A servo motor drives a long shaft inside a robot's wrist. The shaft is held endwise by its own bearings, and its gear mesh must not change when the motor is replaced. Design the link between the two.

Measured from the motor's mounting face:
- Motor shaft: 20.02 mm across, from a 25 mm shoulder at 9 mm to its end at 40 mm, with a 6 × 6 × 25 key.
- Driven shaft: 19.98 mm across, in line, from 52 mm to a shoulder at 83 mm, with the same key.
- Both keys stand 2.5 mm out of their shafts.
- The link passes through a 42 mm bore.
- Torque: 11 Nm continuous, 20 Nm peak, reversing, up to 4,500 rpm.
- The motor comes off by being pulled straight back, and the link should come with it.

One per robot, 300 robots a year.

The motor has to come away without pulling on the driven shaft. So the link is fixed at one end and free at the other: a plain keyed sleeve with a single set screw.

I turn it from C45, 30 mm outside and 72 mm long, which leaves 6 mm all round in the 42 mm bore. Set 9 mm off the motor's face, it covers 31 mm of the motor shaft and stops 2 mm short of the driven shaft's shoulder. The bore is reamed to 20 mm straight through, so it grips the motor shaft lightly and slides on the other.

One broached keyway serves both keys. At 20 Nm they press about 42 MPa (20,000 / (10 × 19 × 2.5)). Over the middle of the keyway 2.2 mm of wall remains, and 1.85 mm at its corners. The M5 set screw sits opposite the key, 15 mm from the motor's end, where the wall is a full 5 mm. The far end has none.

The part in FreeCAD (millimetres):

```python
"""Sliding coupling. Its motor end is on z = 0, 9 mm off the motor's face; z rises toward the driven shaft."""

import FreeCAD as App
import Part
from FreeCAD import Vector

X = Vector(1, 0, 0)
Z = Vector(0, 0, 1)


def set_screw(r, z, m, wall):
    """Tapped through a hub's wall, opposite its key."""
    thread = wall + 2.5 * PITCH[m]
    return Part.makeCylinder(m / 2, thread + 0.5, Vector(-r - 0.5, 0, z), X)


PITCH = {5: 0.8}
KEY_WIDTH, KEY_HEIGHT, KEY_SUNK = 6, 6, 3.5
SLIDING_LENGTH = 72
SLIDING_COUPLING = [(10, 0, 0.5), (15, 0, 1.5), (15, SLIDING_LENGTH, 1.5), (10, SLIDING_LENGTH, 0.5)]


def chamfered(profile):
    """A turned profile's points: a corner (r, z, c) is broken by c."""
    points = []
    for before, corner, after in zip(profile[-1:] + profile, profile, profile[1:] + profile[:1]):
        here = Vector(corner[0], 0, corner[1])
        for p in (before, after):
            points.append(here + (Vector(p[0], 0, p[1]) - here).normalize() * corner[2])
    return points


def turn(profile):
    points = chamfered(profile)
    face = Part.Face(Part.makePolygon(points + points[:1]))
    return face.revolve(Vector(0, 0, 0), Z, 360)


def keyway(r, start, end):
    keyway_top = r - KEY_SUNK + KEY_HEIGHT + 0.3
    return Part.makeBox(keyway_top, KEY_WIDTH, end - start, Vector(0, -KEY_WIDTH / 2, start))


profile = SLIDING_COUPLING

piece = turn(profile)
piece = piece.cut(keyway(profile[0][0], 0, profile[-1][1]))
piece = piece.cut(set_screw(15, 15, 5, 5))

result = piece.removeSplitter()
Part.show(result)
```
